This is the floor of a rock breaker's turning turret. It joins the turret's plates to the slewing ring and carries the slew drive. Datum: the slewing axis.

- Underneath: the ring's outer race, 990 outside and 861 inside, 65 high. It takes 30 bolts M20 x 95 from below on a 930 circle, and two 16 mm dowels midway between bolts.
- The fixed race's top lies 12 below the outer race's. Its 30 screws, on a 790 circle, must be reachable from above with a 17 mm key.
- Slew drive: axis 280 behind, pilot 200, flange 330, 12 screws M16 on 285. Its pinion meshes with the fixed race, so backlash depends on this part.
- Rotary union: body 100 through the middle, four M10 on 132.
- Welded on top: two upright plates, outer faces 620 apart, from 330 behind to 375 ahead.
- The gear space below needs air, and grease on a 700 circle.
- Load: 170 kN m tipping, 25 kN m slewing.
- 30 a year.

The upright plates' front corners lie 487 mm from the axis, so the disc is 1000 across. It is flame cut from 60 mm S355. After welding, a band outside 850 is cut 5 deep and ground, so the race sits on a true face and not on weld distortion.

The bolts enter 30 mm. Their threads are blind, 36 deep, with 19 of plate left above, so no water runs down them. The dowel holes and the 200 pilot are cut in one set-up, because together they set the backlash. The drive has a seat of its own, 332 across and 1 deep round the pilot, back-faced in that same set-up and parallel to the race's seat. On the raw top of the plate, each millimetre that this is out over 330 would lean the pinion 0.2 mm along its teeth. The two seats lie 54 apart, and the turret is set up so that both clean up within the 6 that comes off. The drive stands 1 lower for it, with its pinion still 2 above the pedestal. The seat's edge passes 6 from the wall that is welded across the turret, so the legs of that weld are kept to 5 there.

One M27 x 2 hole on the 790 circle does two jobs. It holds a breather, and with that out a key passes its 25 mm bore. Turning the turret brings each screw under it in turn. An M10 nipple hole sits over the teeth.

The model, in CadQuery:

```python
"""Deck."""

import math
import cadquery as cq

GREASE_M = 10
GREASE_PITCH = 1
NIPPLE_DEPTH = 10
SEAT_M = 20
SEAT_DEPTH = 36
SEAT_STOCK = 5
INNER_PCD, OUTER_PCD, RING_BOLTS = 790, 930, 30
DOWEL_D = 16
DOWEL_DEPTH = 25
DOWEL_ANGLE = 174
MODULE = 10
RING_TEETH = 70
PINION_TEETH = 14
DRIVE_Y = -MODULE * (RING_TEETH - PINION_TEETH) / 2
DRIVE_PILOT = 200
DRIVE_PCD = 285
DRIVE_BOLTS = 12
DRIVE_M = 16
DRIVE_SEAT_D, DRIVE_SEAT_DEPTH = 332, 1
UNION_D = 100
UNION_PCD = 132
UNION_M = 10
DECK_D, DECK_T, DECK_SEAT_D = 1000, 60, 850
BREATHER_M, BREATHER_PITCH, BREATHER_ANGLE, TOOTH_GREASE_ANGLE, DECK_THREAD = 27, 2, -117, -128, 22


def toward(angle, radius):
    return radius * math.cos(math.radians(angle)), radius * math.sin(math.radians(angle))


BREATHER_AT = toward(BREATHER_ANGLE, INNER_PCD / 2)
TOOTH_GREASE_AT = toward(TOOTH_GREASE_ANGLE, MODULE * RING_TEETH / 2)

underside = cq.Workplane("XY")
ring_seat = cq.Workplane("XY", origin=(0, 0, SEAT_STOCK))
top = cq.Workplane("XY", origin=(0, 0, DECK_T))
drive_top = cq.Workplane("XY", origin=(0, DRIVE_Y, DECK_T))

deck = cq.Workplane("XY").circle(DECK_D / 2).extrude(DECK_T)

# the slewing ring's seat
deck = (
    deck.copyWorkplane(underside)
    .circle(DECK_D / 2)
    .circle(DECK_SEAT_D / 2)
    .cutBlind(SEAT_STOCK)
    .copyWorkplane(ring_seat)
    .polarArray(OUTER_PCD / 2, 0, 360, RING_BOLTS)
    .circle(SEAT_M / 2)
    .cutBlind(SEAT_DEPTH)
    .copyWorkplane(ring_seat)
    .polarArray(OUTER_PCD / 2, DOWEL_ANGLE, 360, 2)
    .circle(DOWEL_D / 2)
    .cutBlind(DOWEL_DEPTH + 3)
)

# the slew drive's seat, parallel to the slewing ring's
deck = (
    deck.copyWorkplane(drive_top)
    .pushPoints([(0, 0)])
    .cboreHole(DRIVE_PILOT, DRIVE_SEAT_D, DRIVE_SEAT_DEPTH)
    .polarArray(DRIVE_PCD / 2, 15, 360, DRIVE_BOLTS)
    .hole(DRIVE_M)
)

deck = (
    deck.copyWorkplane(top)
    .pushPoints([(0, 0)])
    .hole(UNION_D + 6)
    .polarArray(UNION_PCD / 2, 45, 360, 4)
    .cboreHole(UNION_M - 1.5, UNION_M, DECK_THREAD)
    .pushPoints([BREATHER_AT])
    .cboreHole(BREATHER_M - BREATHER_PITCH, BREATHER_M, DECK_THREAD)
    .pushPoints([TOOTH_GREASE_AT])
    .cboreHole(GREASE_M - GREASE_PITCH, GREASE_M, NIPPLE_DEPTH)
)

result = deck
```
